Connect a small gearhead to the long shaft that drives a robot's tool flange.

Heights count from the gearhead's shoulder. Its shaft is 12 mm in diameter and 24 mm long, with a 4 × 4 × 20 mm key. The drive shaft is a ground stainless tube of 11.96 mm. It begins 49 mm from the shoulder and carries a 4 × 4 × 40 mm key from 52 to 92 mm. Both keys stand 1.5 mm proud.

The drive shaft must be free to slide, because the distance between its ends varies a little from robot to robot and with temperature. The torque reverses constantly, with a peak of 10.5 N·m. The housing round the coupling has a 24 mm bore for the first 74 mm. Beyond that it is open to wash water. Grease is allowed. One per robot, 300 a year.

One end is fixed and the other slides under torque, on stainless steel. Phosphor bronze runs well against it with grease and doesn't rust, so the coupling needs no separate bush.

It is a plain turned tube, 20 mm outside and 12 mm inside, which clears the housing by 2 mm. One 4 mm keyway is broached from end to end and serves both keys. It leaves 2 mm of wall at its corners.

The length is 96 mm, so it covers the whole sliding key and holds 47 mm of the drive shaft, almost four diameters. That keeps the shaft straight. The 25 mm gap between the two shafts leaves room for length errors.

At 10.5 N·m the key's flank carries 10.5/0.006 = 1750 N. On the sliding key's 36 mm of straight flank that is 32 MPa. The gearhead's shorter key would see 73 MPa alone, but that end is bonded as well as keyed, which also keeps it from creeping off.

The part in CadQuery (millimetres):

```python
"""Shaft coupling. A bronze tube, keyed and bonded on the gearhead; the ground drive shaft and its long key slide in it, greased."""

import cadquery as cq

LEAD = 0.5
SHAFT_D = 12
COUPLING_Z = 296
COUPLING_END = 392
COUPLING_D = 20
WRIST_KEY = 4


def key_depth(width):
    return width / 2 + 0.5


def keyway_top(d, width):
    return d / 2 + width - key_depth(width) + 0.2


def keyway(d, width, z0, z1):
    """A DIN 6885 keyway in a hub, on its +x side."""
    return cq.Workplane("XY", origin=(0, 0, z0)).box(
        keyway_top(d, width), width, z1 - z0, centered=(False, True, False)
    )


long = COUPLING_END - COUPLING_Z
coupling = (
    cq.Workplane("XY")
    .circle(COUPLING_D / 2)
    .circle(SHAFT_D / 2)
    .extrude(long)
    .faces("<Z")
    .edges()
    .chamfer(LEAD)
    .faces(">Z")
    .edges(cq.selectors.RadiusNthSelector(0))
    .chamfer(LEAD)
    .faces(">Z")
    .edges(cq.selectors.RadiusNthSelector(-1))
    .chamfer(1)
    .cut(keyway(SHAFT_D, WRIST_KEY, 0, long))
)

result = coupling
```
